- The last segment of a toy index finger. It presses objects, or its own tip, against a fixed thumb.
- Datum: end joint's axis; x toward the fingertip, z toward the back of the finger. The tip must reach x = 39.
- Neighbour at the rear: a polypropylene hinge link, 14 wide and 1.2 thick, underside at z = -0.25, reaching x = 10.5. It enters 0.3 low and is then fixed for good.
- The pull strap ends in this piece: polypropylene, 5 x 0.55, arriving 8.6 below the hinge, with a lap of 5. It bends over the mouth and needs a radius of 3 there.
- The joint closes 60 degrees, face to face with the segment behind.
- Loads: 70 N pull on the tip; up to 93 N on the strap if this finger alone is blocked.
- Held and seen by the user: no sharp edges, glossy red.
- 100,000 a year, with no side cores.

Strap and link both end here and both are polypropylene, so the tip is moulded in the same material and they are welded in.

The strap's lap lies on a flat floor, 6.7 mm wide, at z = -8.9. With 5 x 5 mm welded, 93 N gives 3.7 MPa of shear. The mouth's lower edge is rounded to 3 mm, which limits the strap's bending strain to 0.55 / 6.55 = 8.4 %.

One long core forms the whole inside and leaves through the mouth. Two ribs beyond the link stop it at x = 10.55 and take its thrust when the strap pulls.

Outside, the segment is 19.3 mm wide and closes in a dome 15 mm long, so it meets the thumb on a round surface. The rear face is cut back until its lower edge lies 31 degrees from the axis, so the joint can reach its 60 degrees before the faces meet. A crescent is scooped from the back at the joint.

The part in CadQuery (millimetres):

```python
"""Index finger tip."""

import math
import cadquery as cq

RIB_DRAFT = 0.6
PLAY = 0.2
REACH = 26  # sizes the tool that cuts a segment's end face, so that it runs well past the skin
CROWN, WAIST, BELLY, FINGER_FULLNESS = 3.7, -1.8, -10.8, 3
FINGER_WALL, FINGER_EDGE, TIP_DOME, TIP_DRAFT = 1.3, 0.4, 15, 1
GAP, FACE_BLEND = 3.8, 3  # between two segments; under the webs it opens to a wedge
CRESCENT_X, CRESCENT_R, CRESCENT_SLOPE = -1.7, 7.2, 20
FLOOR, FLOOR_R, RAIL_Y, RAIL_THICK = -8.9, 5, 5.4, 1
FLARE_R = 3  # rounds every edge that a strap bends over
STOP_WIDTH, STOP_PITCH = 1.2, 3.2  # two ribs take a link's thrust
LINK_WIDTH = 14
LINK_HALF = 10.5
LINK_THICK = 1.2
RIDGE = 0.3
LINK_STOP = LINK_HALF + 0.05
LINK_BOTTOM = -0.25  # the flat underside of link and web
LINK_TOP = LINK_BOTTOM + LINK_THICK
RAIL_TOP = LINK_BOTTOM - RIDGE - PLAY / 2  # a link goes in lower by its ridges
STRAP_WIDTH = 5
STRAP_WAY = STRAP_WIDTH + 1.5


def tan(degrees):
    return math.tan(math.radians(degrees))


def bow(y0, y1, z0, z1, n, spans=12):
    """Points (y, z) at even steps on half a superellipse from y1 over z1 to y0. n: 2 is an ellipse, 4 nearly square."""
    turns = [k * math.pi / 400 for k in range(401)]
    fine = [cq.Vector((y0 + y1) / 2 + (y1 - y0) / 2 * math.copysign(abs(math.cos(t)) ** (2 / n), math.cos(t)), z0 + (z1 - z0) * round(math.sin(t), 9) ** (2 / n)) for t in turns]
    run = [0]
    for a, b in zip(fine, fine[1:]):
        run.append(run[-1] + (b - a).Length)
    points = [fine[0]]
    for k in range(1, spans):
        s = run[-1] * k / spans
        i = max(j for j, r in enumerate(run) if r <= s)
        points.append(fine[i] + (fine[i + 1] - fine[i]) * ((s - run[i]) / (run[i + 1] - run[i])))
    points.append(fine[-1])
    return [(p.x, p.y) for p in points]


def curve(points, start, end):
    points = [cq.Vector(*p) for p in points]
    step = (points[1] - points[0]).Length
    return cq.Edge.makeSpline(points, tangents=[cq.Vector(*t) * step for t in (start, end)], parameters=list(range(len(points))), scale=False)


def oval(x, half, top, bottom):
    """Closed section of a finger at x, widest at the waist."""
    halves = [[(x, way * y, z) for y, z in bow(-half, half, WAIST, z1, FINGER_FULLNESS)] for way, z1 in ((1, top), (-1, bottom))]
    return cq.Wire.assembleEdges([curve(halves[0], (0, 0, 1), (0, 0, -1)), curve(halves[1], (0, 0, -1), (0, 0, 1))])


def even(rows, count):
    """Rows at even steps, on curves that pass through the given ones and never overshoot them."""
    steps = [math.hypot(b[0] - a[0], max(abs(v - u) for u, v in zip(a[1:], b[1:]))) for a, b in zip(rows, rows[1:])]
    rates = [[(v - u) / h for u, v in zip(a, b)] for a, b, h in zip(rows, rows[1:], steps)]
    slopes = [rates[0], *([2 * p * q / (p + q) if p * q > 0 else 0 for p, q in zip(a, b)] for a, b in zip(rates, rates[1:])), rates[-1]]
    out = []
    for i in range(count):
        s, k = i * sum(steps) / (count - 1), 0
        while k < len(steps) - 1 and s > steps[k]:
            s, k = s - steps[k], k + 1
        t, h = s / steps[k], steps[k]
        out.append([(1 + 2 * t) * (1 - t) ** 2 * a + t * (1 - t) ** 2 * h * p + t * t * (3 - 2 * t) * b + t * t * (t - 1) * h * q
                    for a, b, p, q in zip(rows[k], rows[k + 1], slopes[k], slopes[k + 1])])
    return out


def dome(row, depth, apex):
    """Rows that close a loft over depth, from row toward the sizes of apex."""
    return [(row[0] + depth * math.sqrt(1 - f * f), *(a + (v - a) * f for v, a in zip(row[1:], apex))) for f in (0.98, 0.93, 0.85, 0.75, 0.6, 0.45, 0.3, 0.15, 0.06)]


def face_x(z, curl):
    """How far a segment's end face stands from the axis at height z. The faces of a joint meet just past its full curl."""
    return GAP / 2 + min(z, 0) / BELLY * (-BELLY * tan(curl / 2 + 1) - GAP / 2)


def flare_x(bed, curl):
    """Where the rounding of a segment's mouth runs out into the strap's bed."""
    return face_x(bed - FLARE_R * (1 - math.sqrt(0.5)), curl) + FLARE_R * math.sqrt(0.5)


def flare(bed, curl):
    """Rounds the edge that the strap bends over."""
    x = flare_x(bed, curl)
    z = bed + (x + 2) * tan(RIB_DRAFT)
    roller = cq.Workplane("XZ").center(x, z - FLARE_R).circle(FLARE_R).extrude(STRAP_WAY, both=True)
    return (
        cq.Workplane("XZ")
        .center(x - FLARE_R, z + 1 - FLARE_R / 2)
        .rect(2 * FLARE_R, FLARE_R)
        .extrude(STRAP_WAY / 2, both=True)
        .cut(roller)
    )


def joint_gap(curl):
    """All that lies beyond a segment's end face."""
    corners = [(face_x(z, curl), z) for z in (2 * REACH, 0, -2 * REACH)] + [(-REACH, -2 * REACH), (-REACH, 2 * REACH)]
    return (
        cq.Workplane("XZ")
        .polyline(corners)
        .close()
        .extrude(2 * REACH, both=True)
        .edges(cq.selectors.NearestToPointSelector((face_x(0, curl), 0, 0)))
        .fillet(FACE_BLEND)
    )


def bore_section(width, less):
    """The strap's tunnel, and over it a slot. A link slides in on its two rails, and the weld lifts it flat under the crown."""
    side, slot, rail, lead = width / 2 - FINGER_WALL - less, LINK_WIDTH / 2 + PLAY - less, RAIL_Y - less, LINK_HALF * tan(RIB_DRAFT)
    top, seat, under = LINK_TOP + lead - less, RAIL_TOP - lead + less, RAIL_TOP - lead - RAIL_THICK - less
    half = [(side, FLOOR + less), (side, under), (rail, under), (rail, seat), (slot, seat), (slot, top)]
    points = [*half, *[(-y, z) for y, z in half[::-1]], half[0]]
    return cq.Sketch().polygon(points).vertices("<Y").fillet(FLOOR_R - less)


def blade(x0, x1, y, thick, z0, z1):
    """What a slit in a core leaves: a rib that has these sizes at x0, and grows toward x1."""
    growth = 2 * (x1 - x0) * tan(RIB_DRAFT)
    return (
        cq.Workplane("YZ", origin=(x0, y, (z0 + z1) / 2))
        .rect(thick, z1 - z0)
        .workplane(offset=x1 - x0)
        .rect(thick + growth, z1 - z0 + growth)
        .loft(ruled=True)
    )


def bore(width, end):
    """The room that one core leaves, from a segment's mouth to x = end, less the link's stops."""
    far = bore_section(width, end * tan(RIB_DRAFT)).moved(cq.Location(cq.Vector(0, 0, end)))
    room = cq.Workplane("YZ").placeSketch(bore_section(width, 0), far).loft(ruled=True)
    for s in (1, -1):
        room = room.cut(blade(LINK_STOP, end, s * STOP_PITCH, STOP_WIDTH, LINK_BOTTOM, CROWN))
    return room


def crescent():
    height = CROWN + 0.5 - LINK_TOP
    return cq.Workplane(obj=cq.Solid.makeCone(CRESCENT_R, CRESCENT_R + height * tan(CRESCENT_SLOPE), height, cq.Vector(CRESCENT_X, 0, LINK_TOP)))


def finger_rows(width, stations, wall, draft):
    return [(x, width / 2 - less, CROWN - less, BELLY + less) for x in stations for less in [wall + x * tan(draft)]]


def tip_body(width, length, wall=0.0):
    rows = finger_rows(width, (-1, (length - TIP_DOME) / 2, length - TIP_DOME), wall, TIP_DRAFT)
    sections = [oval(*row) for row in even([*rows, *dome(rows[-1], TIP_DOME - 1.4 * wall, (0, WAIST, WAIST))], 22)]
    return cq.Workplane(obj=cq.Solid.makeLoft(sections))


width, length = 19.3, 39
curl = 60  # degrees

piece = tip_body(width, length).cut(joint_gap(curl))
# the rim of the end face
piece = piece.edges().filter(lambda e: e.geomType() != "LINE" and e.Center().x < length / 4).fillet(FINGER_EDGE)
piece = piece.cut(bore(width, length).intersect(tip_body(width, length, FINGER_WALL - 0.25)))
piece = piece.cut(flare(FLOOR, curl))
piece = piece.cut(crescent())

result = piece
```
